Needed: a cover that keeps a shaft's lip seal in its seat and keeps hair away from it, on the wet side of a pool robot's hull.
- It lies on the seal carrier's nose: a 19 mm disc with two ears 6.5 mm wide, and pilot holes for 2.2 mm screws at ±14.5 mm. Screw heads are 4.2 mm across and 1.8 mm high.
- The seal, 14 mm outside, is flush with the nose.
- A 7 mm shaft turns through the middle at up to 220 rpm; it tapers from 0.6 mm outside the nose.
- A turning collar, 12 mm across, starts 2.3 mm from the nose. Farther out, turning parts start 4.3 mm from it.
- Chlorine, salt, sun. Removable for a new seal.
- 60,000 a year.

Room along the shaft sets the thickness. Only 2.3 mm lies between nose and collar, so I make the cap 1.6 mm thick and leave 0.7 mm of running gap. At the ears the screw heads stand on top of it, and 0.9 mm remains to whatever turns there.

The hole is 7.6 mm. That leaves 0.3 mm round the shaft at its full size: enough not to rub, and narrow enough to hold back tufts of hair, though a single strand can pass. It also covers nearly the whole face of the seal, which therefore can't creep out.

The outline repeats the carrier's nose, so there is no ledge between them to catch debris. Two holes of 2.5 mm pass the screws. It is a flat ASA moulding with 1 degree of draft on its edge, and its mould simply opens and shuts.

The part in FreeCAD (millimetres):

```python
"""Seal cap. z = 0 on the carrier's nose; outward, away from the hull, is negative z."""

import math
import FreeCAD as App
import Part
from FreeCAD import Vector

SMALL_CLEAR = 2.7
CARRIER_NOSE_D = 19
CARRIER_EAR_D = 6.5
CARRIER_SCREW = 14.5
SEAL_CAP_T = 1.6
SEAL_BORE = 7
rise = lambda degrees: math.tan(math.radians(degrees))
CARRIER_EARS = [(-CARRIER_SCREW, 0), (CARRIER_SCREW, 0)]


def oblong(x, y, radius, z):
    """A closed wire of lines and tangent arcs, reaching x and y either side of the axis."""
    cx, cy = x - radius, y - radius
    corners = [(cx, cy, 0), (-cx, cy, 90), (-cx, -cy, 180), (cx, -cy, 270)]
    arcs = [Part.makeCircle(radius, Vector(px, py, z), Vector(0, 0, 1), a, a + 90) for px, py, a in corners]
    edges = []
    for arc, following in zip(arcs, arcs[1:] + arcs[:1]):
        end = arc.valueAt(arc.LastParameter)
        start = following.valueAt(following.FirstParameter)
        edges += [arc, Part.makeLine(end, start)]
    return Part.Wire(edges)


def eared(thickness, degrees=1):
    """The outline that the carrier's nose and the seal's cap share."""
    by = thickness * rise(degrees)
    nose = Part.makeCone(CARRIER_NOSE_D / 2 - by, CARRIER_NOSE_D / 2, thickness, Vector(0, 0, -thickness))
    x, y = CARRIER_SCREW + CARRIER_EAR_D / 2, CARRIER_EAR_D / 2
    radius = CARRIER_EAR_D / 2 - 0.2
    ears = Part.makeLoft([oblong(x - by, y - by, radius - by, -thickness), oblong(x, y, radius, 0)], True, True)
    return nose.fuse(ears).removeSplitter()


part = eared(SEAL_CAP_T)
holes = [Part.makeCylinder(SEAL_BORE / 2 + 0.3, SEAL_CAP_T, Vector(0, 0, -SEAL_CAP_T))]
for x, y in CARRIER_EARS:
    holes.append(Part.makeCylinder(SMALL_CLEAR / 2 - 0.1, SEAL_CAP_T, Vector(x, y, -SEAL_CAP_T)))

result = part.cut(holes).removeSplitter()
Part.show(result)
```
